Needed: a housing for power electronics near the tip of a drone's tubular arm. One shape must serve above the tube and, turned over, below it. With 8 on each aircraft, that is 16,000 a year.

Datum: the motor's axis at the tube's centreline, x outboard, z away from the tube.

- Tube: 24 mm across, ending at x = -48.5.
- Motor mount: its neck is 22 mm wide with a face at z = 9, and takes 2.9 mm thread-forming screws at (-41, ±7.8).
- Board: 41 x 21 x 1.2 mm, centred at x = -57, underside at z = 22.4. Capacitors 8 mm across lie beneath it. The board below the tube is alike, but from x = -37.5 its outboard end tapers on between the end stops to x = -32, where it is 10 mm wide.
- Leads come up through the neck and leave toward the motor.
- Lid: seats at z = 26 with corners at (-89, ±4), (-83.5, ±12.5), (-39, ±17) and (-27.5, ±3). Four 2.2 mm thread-forming screws at (-82.5, ±9) and (-41, ±13.6).
- A rotor 49.5 mm across turns about the datum axis above z = 16.5.
- The lower lid is a landing foot: 28 N standing.
- Outdoors, dry.

At 16,000 a year an injection mould is the obvious route. PA6-GF30 takes thread-forming screws and stays stiff at 1.6 mm of wall.

The housing is a boat-shaped tray, open at the lid. Above z = 17.5 its sides are nearly upright. Below that, the sides and inboard end slope in at 45 degrees toward the tube. The underside is hollowed to the tube's 12 mm radius, so the 28 N on a foot goes straight into the tube.

The floor lies at z = 13.6. An 8 mm capacitor reaches 21.6, which leaves 0.8 mm under the board. The board rests on moulded ledges that lap it by 1 mm, between side guides and end stops.

A stem drops over the mount's neck. Its 2 mm floor takes the two fixing screws. The lead opening passes through that floor and the outboard wall. Its edges lean 3 degrees, so the mould halves shut on each other there and no slide is needed. The nose stays 2.75 mm clear of the rotor.

CAD program (CadQuery, mm):

```python
"""Pod."""

import math
import cadquery as cq

DRAFT, PIN_DRAFT, SHUT_OFF = 1, 0.6, 3  # the last is the lean of a window's edges, where the mould's halves shut on each other
M3_CLEAR = 3.2
SMALL_PILOT = 1.75
TUBE_D = 24
MOUNT_H = 9
NECK_X = -46
NECK_W = 22
POD_SCREWS = [(-41, -7.8), (-41, 7.8)]
POD_PLAN = [(-89, 4), (-83.5, 12.5), (-39, 17), (-27.5, 3)]
POD_CHINE, POD_RIM, POD_WALL, POD_KEEL = 17.5, 26, 1.6, 11
POD_FLOOR = TUBE_D / 2 + POD_WALL
POD_FILLET, STEM_FILLET = POD_WALL / 2, 0.5  # inside corners; the stem's leave a flat seat for its screws' heads
STEM_PLAN, STEM_FOOT, STEM_FLOOR = [(NECK_X, 13), (-36.5, 13), (-28.5, 3.3)], 4.5, 11
LEAD_SLOT_W, LEAD_SLOT_TOP = 8.8, 18.5  # the width is that at its top
LID_SCREWS = [(x, side * y) for x, y in ((-82.5, 9), (-41, 13.6)) for side in (-1, 1)]
LID_BOSS_D = 4.6
LID_PILOT_DEPTH = 6
ESC_SIZE, ESC_T, ESC_X, ESC_Z = (41, 21), 1.2, -57, 22.4
LEDGE_X, LEDGE_T, LEDGE_LAP, ESC_PLAY = (-72, -54.5, -47.5), 1.2, 1, 0.3


def tan(degrees):
    return math.tan(math.radians(degrees))


def both_sides(half):
    """An anticlockwise outline from its +y half, which is listed with x rising."""
    return [(x, -y) for x, y in half] + half[::-1]


def outline(points, height, inset=0):
    """A closed wire at this height, with its sides moved inward by the inset."""
    turn = sum(a[0] * b[1] - a[1] * b[0] for a, b in zip(points, [*points[1:], points[0]]))
    corners = [cq.Vector(x, y, height) for x, y in (points if turn > 0 else points[::-1])]
    up = cq.Vector(0, 0, 1)
    inward = [up.cross((b - a).normalized()) for a, b in zip(corners, [*corners[1:], corners[0]])]
    moved = [p + (m + n) * (inset / (1 + m.dot(n))) for p, m, n in zip(corners, [inward[-1], *inward[:-1]], inward)]
    return cq.Wire.makePolygon(moved, close=True)


def drafted(points, start, end, inset=0, draft=DRAFT):
    """A prism that has this outline at the height start and narrows toward the height end."""
    shrink = abs(end - start) * tan(draft)
    return cq.Solid.makeLoft([outline(points, start, inset), outline(points, end, inset + shrink)], True)


def pin(at, diameter, start, end, draft=PIN_DRAFT):
    """A round boss or cored hole that has this diameter at the height start and narrows toward the height end."""
    length = abs(end - start)
    return cq.Solid.makeCone(diameter / 2, diameter / 2 - length * tan(draft), length, cq.Vector(*at, start), cq.Vector(0, 0, end - start))


def hull(inset, floor):
    """The pod's boat shape: upright above the chine, sloping in toward the tube below it at both sides and at the inboard end."""
    corners = both_sides(POD_PLAN)
    boat = cq.Workplane(obj=drafted(corners, POD_RIM, floor, inset=inset))
    for a, b in zip(corners, [*corners[1:], corners[0]]):
        if min(a[0], b[0]) < NECK_X:
            along = cq.Vector(b[0] - a[0], b[1] - a[1], 0)
            out = cq.Vector(b[1] - a[1], a[0] - b[0], 0).normalized()
            slope = cq.Plane((*a, POD_CHINE), along, out - cq.Vector(0, 0, 1))
            boat = boat.cut(cq.Workplane(slope).workplane(offset=-inset).rect(200, 200).extrude(100))
    return boat


def rounded_room(room, radius):
    """A hollow of the pod with all its corners rounded, but for its open top."""
    return room.edges("not >Z").fillet(radius)


def lead_slot(back):
    """The leads' way through the stem's floor and on through its outboard wall."""
    return drafted(both_sides([(back, LEAD_SLOT_W / 2), (0, LEAD_SLOT_W / 2)]), LEAD_SLOT_TOP, STEM_FOOT, draft=-SHUT_OFF)


def pod_room():
    """The pod's inside, less the lid's bosses and the controller's ledges, side guides and end stops."""
    boat = rounded_room(hull(POD_WALL, POD_FLOOR), POD_FILLET)
    stem = rounded_room(cq.Workplane(obj=drafted(both_sides(STEM_PLAN), POD_CHINE, STEM_FLOOR, inset=POD_WALL)), STEM_FILLET)
    edge, end, far = ESC_SIZE[1] / 2, ESC_SIZE[0] / 2 + ESC_PLAY + LEDGE_T / 2, POD_PLAN[2][1]
    ribs = [*((x, edge - LEDGE_LAP, ESC_Z) for x in LEDGE_X), *((x, edge + ESC_PLAY, ESC_Z + ESC_T) for x in LEDGE_X),
            *((ESC_X + way * end, edge - LEDGE_LAP, ESC_Z + ESC_T) for way in (-1, 1))]
    ledges = [drafted([(x + dx * LEDGE_T / 2, side * y) for dx, y in ((-1, near), (1, near), (1, far), (-1, far))], top, POD_KEEL, draft=-PIN_DRAFT)
              for x, near, top in ribs for side in (-1, 1)]
    ties = [drafted([(x - 1, y), (x + 1, y), (x + 1, math.copysign(far, y)), (x - 1, math.copysign(far, y))], POD_KEEL, POD_RIM) for x, y in LID_SCREWS]
    bosses = [pin(at, LID_BOSS_D + 0.3, POD_KEEL, POD_RIM) for at in LID_SCREWS]
    return cq.Workplane(obj=boat.union(stem).val().cut(*ledges, *ties, *bosses)).clean()


boat, stem, room = hull(0, POD_KEEL), drafted(both_sides(STEM_PLAN), POD_CHINE + 1, STEM_FOOT), pod_room()
tube = (
    cq.Workplane("XY")
    .polyline([(POD_PLAN[0][0], 0), (POD_PLAN[0][0], TUBE_D / 2), (NECK_X - 0.2, TUBE_D / 2), (NECK_X + 0.1, 0)])
    .close()
    .revolve(360, (0, 0, 0), (1, 0, 0))
)
neck = drafted(both_sides([(NECK_X - 0.8, NECK_W / 2 + 0.2), (0, NECK_W / 2 + 0.2)]), 0, MOUNT_H)
slot = lead_slot(NECK_X + POD_WALL + 1)

pod = boat.union(stem).cut(tube).cut(room).cut(neck).cut(slot)
for at in POD_SCREWS:
    pod = pod.cut(pin(at, M3_CLEAR, MOUNT_H, STEM_FLOOR))
for at in LID_SCREWS:
    pod = pod.cut(pin(at, SMALL_PILOT, POD_RIM, POD_RIM - LID_PILOT_DEPTH))

result = pod
```
